- Lever on a foam control surface; a pushrod's clamp pivots in it. One type serves two ailerons, elevator and rudder.
- 12,000 a year.
- Datum: hinge line, on the taped face; y aft, depth away from that face.
- The foam's other face, where the part sits, begins at y 4.9, depth 8.0 (aileron); y 3.6, depth 5.7 (elevator); y 7.3, depth 8.6 (rudder). Going aft it closes on the taped face, at 10.9°, 5.4° and 19.5°.
- On the elevator a backing plate's rib comes through the foam from the taped face, at y 3.9 to 12 and down to depth 4.3. It is glued to the side of the part's spike.
- The servo arm is 13 mm long. The pivot should lie at least 1.5 times that from the hinge line, and close below it on aileron and elevator.
- The clamp's stem is 2 mm across, with 2.5 mm between its shoulder and its nut.
- Load: 3.5 N in flight; with the servo stalled 12.3 N at neutral and up to 18 N at full throw, where the servo arm stands aslant to the rod.
- Knocks from the side on landing.

The pivot hole stands 14 mm off the foam and 5 mm ahead of the base's front edge. That puts it 20 to 25 mm from the hinge line on all four surfaces, so one mould serves them. The blade leans forward to reach it.

Foam is the weak partner. The pivot lies 12 mm ahead of the base's middle, and at full throw the rod slants about 30° from the foam, so its lever is 18 mm. In flight 3.5 N × 18 mm is 63 N mm, and on a base 16 mm wide and 14 mm long that presses with about 0.12 MPa at the edge. A servo stalled at full throw pulls with up to 18 N and brings 0.62 MPa, which can dent the foam, so a jammed surface needs a look afterwards. A spike 2.2 mm deep sets the base in place and adds glue area.

At the eye the blade is 2 mm thick, which leaves 0.25 mm of play on each side under the clamp. It thickens to 3.8 mm at the base against knocks from the side. It is moulded in ABS, which glues easily, with the mould parted through the blade.

CAD program (CadQuery, mm):

```python
"""Horn. The blade thickens toward its base, against a knock from the side.

The origin is the middle of the base's front edge, on the foam, 0.5 mm behind where that face begins; y runs aft along the foam, z away from it.
"""

import math
import cadquery as cq

HORN_BASE, HORN_T, HORN_ROOT, HORN_HOLE, HORN_EYE_R, HORN_SPIKE = (16, 14, 1.6), 2, 3.8, (-5, 14), 3, (1.5, 8.5, 2.2)


def sin(degrees):
    return math.sin(math.radians(degrees))


def cos(degrees):
    return math.cos(math.radians(degrees))


width, length, thick = HORN_BASE
neck, top = HORN_HOLE[1] - HORN_EYE_R - 0.2, HORN_HOLE[1] + HORN_EYE_R + 1

blade = (
    cq.Workplane("YZ")
    .polyline([
        (0.5, thick / 2),
        (length - 1, thick / 2),
        (HORN_HOLE[0] + HORN_EYE_R * cos(40), HORN_HOLE[1] + HORN_EYE_R * sin(40)),
        (HORN_HOLE[0] - HORN_EYE_R * cos(10), HORN_HOLE[1] - HORN_EYE_R * sin(10)),
    ])
    .close()
    .extrude(HORN_ROOT, both=True)
)
eye = cq.Workplane("YZ").center(*HORN_HOLE).circle(HORN_EYE_R).extrude(HORN_ROOT, both=True)
hole = cq.Workplane("YZ").center(*HORN_HOLE).circle(1.1).extrude(HORN_ROOT, both=True)
section = (
    cq.Workplane("XZ")
    .polyline([(0, 0), (HORN_ROOT / 2, 0), (HORN_ROOT / 2, thick), (HORN_T / 2, neck), (HORN_T / 2, top), (0, top)])
    .mirrorY()
    .extrude(length, both=True)
)
base = (
    cq.Workplane("YZ")
    .center(length / 2, thick / 2)
    .rect(length, thick)
    .extrude(width / 2, both=True, taper=0.6)
)
spike = (
    cq.Workplane("XY", origin=(0, HORN_SPIKE[0], -HORN_SPIKE[2]))
    .box(HORN_T, HORN_SPIKE[1] - HORN_SPIKE[0], HORN_SPIKE[2] + thick / 2, centered=(True, False, False))
)

result = blade.union(eye).cut(hole).intersect(section).union(base).union(spike)
```
